- Two jobs: lead air into a motor's fan, and take three live leads and an earth past the spinning blades.
- Datum: the flat wall and bosses in the fan cover that it rests on; forwards positive.
- Cover: round room, 72.7 across at the datum and wider ahead. Four pillars, 8.9 wide there, reach in to radius 29.5 at 30, 150, 210 and 330°. M3 threads at radius 30, 0 and 180°.
- Behind the datum one side is the air inlet and the other a terminal room, to be kept apart. The wall between them is a ring round the inlet, 46.4 inside and 49.6 outside at the datum, its centre 7 mm off the fan's axis toward 90°.
- Fan: 44 across, blades' rear edges at 2.5 mm, 24,000 rpm.
- Bearing housing: face at 17.5 mm; lead hole at radius 26.5, 230°. The lead bundle is 4 mm thick.
- 220 V, warm, dusty.
- 5,000 wanted yearly.

Live leads rest on this part, so it should insulate and not feed a fire: PBT-GF30 V0, injection moulded in one piece.

The plate is 1.5 thick, which leaves 1 mm to the blades, close enough to limit air leaking back over them. Its outline follows the cover's room and pillars with about 0.3 mm of play, and it shuts the terminal room. The eye is 32 across, with a 1 mm round where air enters.

The lead tube stands at radius 27, 230°. It is 7 outside and 5 inside at its tip, a 1 mm wall, and clears the fan by about 1.5 mm. It ends 0.3 mm short of the housing, so the cover's pillars seat there and the tube carries no load. Half a degree of draft frees it from the mould, and the bore's mouth is rounded to spare the leads.

Two 3.4 mm holes take the screws.

The part in CadQuery (millimetres):

```python
"""Air guide. Shrouds the fan and shuts the terminal room; its tube takes the leads past the blades."""

from math import cos, hypot, radians, sin, tan
import cadquery as cq

CLEAR = {3: 3.4, 4: 4.5}
BODY_D = 80
MOUTH_FRONT = 8
SCREW_R = 34
CARRIER_L = 149
FLANGE_T = 9
CAP_T = 2
LEAD_ANGLE = 230
FAN_T = 2.5
FAN_GAP = 2.5
BLADE_H = 8
CAST_R = 1.5
ROOT_R = 0.6
GUIDE_T, GUIDE_GAP, GUIDE_INSET, EYE_D, EYE_ROUND = 1.5, 1, 0.8, 32, 1
TUBE_R, TUBE_D, TUBE_BORE, TUBE_GAP, TUBE_DRAFT = 27, 7, 5, 0.3, 0.5
GUIDE_SCREW_R = 30
COVER_MOUTH = 73.6
PILLAR_ANGLES = (30, 150, 210, 330)
PILLAR_D = 8
CARRIER_AT = -MOUTH_FRONT
REAR_AT = CARRIER_AT - CARRIER_L
REAR_FACE_AT = REAR_AT - FLANGE_T
FAN_AT = REAR_FACE_AT - CAP_T - FAN_GAP
GUIDE_AT = FAN_AT - FAN_T - BLADE_H - GUIDE_GAP - GUIDE_T
TUBE_L = REAR_FACE_AT - TUBE_GAP - GUIDE_AT


def polar(r, angle):
    return r * cos(radians(angle)), r * sin(radians(angle))


def rise(length, angle):
    """What a diameter grows by over a length, at this angle a side."""
    return 2 * length * tan(radians(angle))


GUIDE_SCREWS = [(side * GUIDE_SCREW_R, 0) for side in (-1, 1)]


def cover_room(inset, height):
    """The fan cover's mouth, round its pillars."""
    mouth_r = COVER_MOUTH / 2 - inset
    slot_w = PILLAR_D + 2 * inset
    room = cq.Workplane("XY").circle(mouth_r).extrude(height)
    for angle in PILLAR_ANGLES:
        pillar = (
            cq.Workplane("XY")
            .transformed(rotate=(0, 0, angle))
            .center(BODY_D / 2, 0)
            .slot2D(2 * (BODY_D / 2 - SCREW_R) + slot_w, slot_w)
            .extrude(height)
        )
        room = room.cut(pillar)
    return (
        room.edges("|Z")
        .filter(lambda e: hypot(e.Center().x, e.Center().y) > mouth_r - 0.01 and abs(e.Center().y) > 1)
        .fillet(CAST_R - inset)
    )


lean = rise(TUBE_L, TUBE_DRAFT)
tube_at = cq.Vector(*polar(TUBE_R, LEAD_ANGLE), 0)
tube = cq.Solid.makeCone((TUBE_D + lean) / 2, TUBE_D / 2, TUBE_L, pnt=tube_at)
bore = cq.Solid.makeCone((TUBE_BORE + lean) / 2, TUBE_BORE / 2, TUBE_L, pnt=tube_at)

guide = cover_room(GUIDE_INSET, GUIDE_T)
guide = guide.cut(cq.Workplane("XY").circle(EYE_D / 2).extrude(GUIDE_T))
guide = (
    guide.faces("<Z")
    .edges("%CIRCLE")
    .filter(lambda e: abs(e.radius() - EYE_D / 2) < 0.01)
    .fillet(EYE_ROUND)
)
guide = guide.union(cq.Workplane(obj=tube)).cut(cq.Workplane(obj=bore))
guide = (
    guide.edges("%CIRCLE")
    .filter(lambda e: e.IsClosed() and e.radius() < TUBE_D and e.Center().z < GUIDE_T + 0.01)
    .fillet(ROOT_R)
)
guide = guide.cut(cq.Workplane("XY").pushPoints(GUIDE_SCREWS).circle(CLEAR[3] / 2).extrude(GUIDE_T))

result = guide
```
